- Turns the input of a hollow reducer that rolls a robot's forearm.
- Datum: the rear end face of the reducer's input hub. The hub is 70 mm outside and 56 inside, with six M3 threads on a 63 mm circle.
- A fixed tube, 54 mm outside, runs through the middle and must not be touched.
- Belt: 5 mm pitch HTD, 9 mm wide, lying from 3.2 mm ahead of the datum to 5.8 behind it.
- The motor's pulley has 35 teeth and a flange on its rear side only. The reduction wanted is 1.6:1.
- Peak torque 3 N m, at up to 3,600 rpm, in a closed dry case.
- 1,500 a year.

A reduction of 1.6 from 35 teeth makes 56 teeth, 88 mm over the tips. With the tube in the way there is no room for a shaft or key, so the pulley is a ring screwed to the end of the hub.

A 70 mm counterbore slips 5 mm over the hub and centres it. Behind that, a 6 mm web takes the six M3 screws. The web's 56 mm bore clears the still tube by 1 mm all round. Between the tooth grooves and the counterbore 6.8 mm of rim remains, plenty for a belt pull of 3 / 0.0446 = 67 N.

The motor's pulley holds the belt at the rear, so this one has its single flange at the front. The belt can then be laid on from behind.

I turn it from 6061-T6, which keeps the inertia low, then mill the grooves and drill the holes.

The part in FreeCAD (millimetres):

```python
"""R pulley. z = 0 is the front end of the teeth, and z points to the rear; the hub's end face, the datum, lies at z = 3.4."""

import math
import FreeCAD as App
import Part
from FreeCAD import Vector


def polar(r, angle):
    return r * math.cos(math.radians(angle)), r * math.sin(math.radians(angle))


def ring(circle, count, start=0):
    return [polar(circle / 2, start + 360 * k / count) for k in range(count)]


def upright(points):
    """A section (r, z) to revolve about Z."""
    corners = [Vector(r, 0, z) for r, z in points]
    return Part.Face(Part.makePolygon(corners + corners[:1]))


BELT_PITCH = 5  # HTD 5M, 9 wide
R_PULLEY_TEETH = 56
TOOTHED_WIDTH = 9.4
GROOVE, GROOVE_DEPTH, PULLEY_FLANGE = 3.2, 2.2, 1.6


def pulley_tips(teeth):
    return round(teeth * BELT_PITCH / math.pi - 1.14, 2)


def pulley_blank(teeth, recess, bore, step, edge=0.3):
    """Teeth from z = 0, and one flange under them; a belt's two pulleys have it on opposite sides."""
    tip = pulley_tips(teeth) / 2
    flange = round(pulley_tips(teeth) + 4) / 2
    wide, narrow = recess / 2, bore / 2
    section = upright([
        (wide + edge, -PULLEY_FLANGE),
        (flange - edge, -PULLEY_FLANGE),
        (flange, -PULLEY_FLANGE + edge),
        (flange, -edge),
        (flange - edge, 0),
        (tip, 0),
        (tip, TOOTHED_WIDTH - edge),
        (tip - edge, TOOTHED_WIDTH),
        (narrow + edge, TOOTHED_WIDTH),
        (narrow, TOOTHED_WIDTH - edge),
        (narrow, step + edge),
        (narrow + edge, step),
        (wide, step),
        (wide, -PULLEY_FLANGE + edge),
    ])
    return section.revolve(Vector(0, 0, 0), Vector(0, 0, 1), 360)


def pulley_groove(teeth):
    """The groove on +x, with a round bottom and open to the outside."""
    tip, r = pulley_tips(teeth) / 2, GROOVE / 2
    middle, outside = tip - GROOVE_DEPTH + r, tip + 1
    a, b = Vector(middle, r, 0), Vector(middle, -r, 0)
    c, d = Vector(outside, -r, 0), Vector(outside, r, 0)
    wire = Part.Wire([
        Part.Arc(a, Vector(middle - r, 0, 0), b).toShape(),
        Part.LineSegment(b, c).toShape(),
        Part.LineSegment(c, d).toShape(),
        Part.LineSegment(d, a).toShape(),
    ])
    return Part.Face(wire).extrude(Vector(0, 0, TOOTHED_WIDTH + 1))


R_BELT_X = 214
R_INPUT_END = 220
R_PULLEY_STEP = round(R_BELT_X + TOOTHED_WIDTH - R_INPUT_END, 1)
SCREW_CLEAR = 3.4  # M3
teeth = R_PULLEY_TEETH

blank = pulley_blank(teeth, 70, 56, R_PULLEY_STEP)

groove = pulley_groove(teeth)
grooves = [groove.rotated(Vector(0, 0, 0), Vector(0, 0, 1), 360 * k / teeth) for k in range(teeth)]

grip = R_INPUT_END - R_BELT_X
holes = [Part.makeCylinder(SCREW_CLEAR / 2, grip + 1, Vector(x, y, R_PULLEY_STEP - 0.5)) for x, y in ring(63, 6)]

pulley = blank.cut(grooves).cut(holes).removeSplitter()

result = pulley
Part.show(result)
```
